One of these a robot, 120 a year, carries a small wafer gripper in a purged box, and a second gripper's deck rests on it 20 mm above the box floor. Forward of the wrist axis and from the centreline (plus is to the right, looking forward), M3 screws pass through both decks at 119 and 68 mm, ±43.5; a guide 8 mm high has M2 screws at 79, 94 and 109, an air cylinder at (108, +27.5) and (119, +16.5), and two sensors at 116.5 and 72, both −15.8 and −24.2. On the guide a crossbar, 11 to 14 mm above the floor, spans the box from 85 to 96 and moves 7 forward; it must stop at 85 against about 12 N, and behind it two 5 mm springs lie at ±35, 12.5 up, back to 71, under pads that reach down to 16.2.

The deck must place guide, cylinder, sensors and springs to each other and also carry the next deck, so I mill it from one block of 6061-T6, 63 × 98 × 20 mm. A plate with separate pillars would add joints and tolerance.

The guide's height leaves 3 mm for the floor, which takes the M2 threads right through. A channel 61 mm wide along the middle and a cross-channel from 85 to 113 mm clear the mechanism. What remains is four corner posts, with the M3 holes through them.

The front faces of the rear posts lie at 85 mm and stop the crossbar. In these posts, channels 5.6 mm wide guide the springs, and their closed ends at 71 mm take the thrust. Above them the metal is cut down to 16 mm, so the pads can close the channels and keep the springs from buckling out.

The model, in CadQuery:

```python
"""Lower grip deck. Its corners carry the upper one.
Origin on the wrist axis, at the box floor; forward is -x, and +y is to the right, looking forward."""

import cadquery as cq


def both(*points):
    """Each point with its mirror image in y."""
    return [(x, side * y) for x, y in points for side in (1, -1)]


CLEARANCE = {1.6: 1.8, 2: 2.4, 2.5: 2.9, 3: 3.4, 4: 4.5, 5: 5.5, 6: 6.6, 8: 9}
GRIP_STROKE = 7
GUIDE_HOLES, GUIDE_PITCH, GUIDE_SCREW, GUIDE_HEIGHT = 3, 15, 2, 8
BOX_Z = 107
BOX_H = 41.5
FORK_TOP = 141
FORK_PITCH = 20
DECK_Z, DECK_T, DECK_HALF, DECK_FRONT, DECK_BACK = -9, 3, 49, -125, -62
DECK_SCREWS = both((-119, 43.5), (-68, 43.5))
YOKE_Z = DECK_Z + DECK_T + GUIDE_HEIGHT
YOKE_T = 3
YOKE_FRONT = -96
YOKE_BACK = -85
YOKE_X = (YOKE_FRONT + YOKE_BACK) / 2
GRIP_RAIL_X = YOKE_X - GRIP_STROKE / 2
CYLINDER_Y = 22
CYLINDER_SCREWS = [(-5, 5.5), (-16, -5.5)]  # from its front face
SPRING_Y = 35
SPRING_D = 5
SPRING_L = 14
FRONT_BEAM_X = -109
REAR_BEAM_X = -79.5
VANE_Y = -20
GRIP_SENSOR_SCREWS = both((7.5, 4.2))
CYLINDER_AT = (YOKE_FRONT - GRIP_STROKE, CYLINDER_Y)
SPRING_Z, DECK_H = YOKE_Z + YOKE_T / 2, BOX_Z + BOX_H - 0.5 - FORK_TOP - DECK_Z


def block(x0, x1, y0, y1, z0, z1):
    return cq.Workplane("XY", origin=(x0, y0, z0)).box(x1 - x0, y1 - y0, z1 - z0, centered=False)


# Carries one gripper's guide, cylinder, sensors and springs.
deck = (
    block(DECK_FRONT, DECK_BACK, -DECK_HALF, DECK_HALF, 0, FORK_PITCH)
    .edges("|Z").fillet(5)
    .cut(block(DECK_FRONT - 10, DECK_BACK + 10, -SPRING_Y + 4.5, SPRING_Y - 4.5, DECK_T, FORK_PITCH))
    .cut(block(DECK_FRONT + 12, YOKE_BACK, -DECK_HALF, DECK_HALF, DECK_T, FORK_PITCH))
)
for y in (SPRING_Y, -SPRING_Y):
    deck = deck.cut(
        block(
            YOKE_BACK - 5, YOKE_BACK + SPRING_L,
            y - SPRING_D / 2 - 0.3, y + SPRING_D / 2 + 0.3,
            SPRING_Z - DECK_Z - SPRING_D / 2 - 0.1, FORK_PITCH,
        )
        .edges("|Z").fillet(1.3)
    )
deck = deck.cut(cq.Workplane("XY").pushPoints(DECK_SCREWS).circle(CLEARANCE[3] / 2).extrude(FORK_PITCH))

# Threads stand at their major diameter
rail = [(GRIP_RAIL_X + (k - (GUIDE_HOLES - 1) / 2) * GUIDE_PITCH, 0) for k in range(GUIDE_HOLES)]
cylinder = [(CYLINDER_AT[0] + x, CYLINDER_AT[1] + y) for x, y in CYLINDER_SCREWS]
sensors = [(FRONT_BEAM_X - x, VANE_Y - y) for x, y in GRIP_SENSOR_SCREWS]
sensors += [(REAR_BEAM_X + x, VANE_Y + y) for x, y in GRIP_SENSOR_SCREWS]
deck = deck.cut(
    cq.Workplane("XY").pushPoints(rail + cylinder + sensors).circle(GUIDE_SCREW / 2).extrude(DECK_T)
)

deck = deck.cut(block(YOKE_BACK - 5, DECK_BACK + 10, -SPRING_Y - 4.5, SPRING_Y + 4.5, DECK_H, FORK_PITCH))

result = deck
```
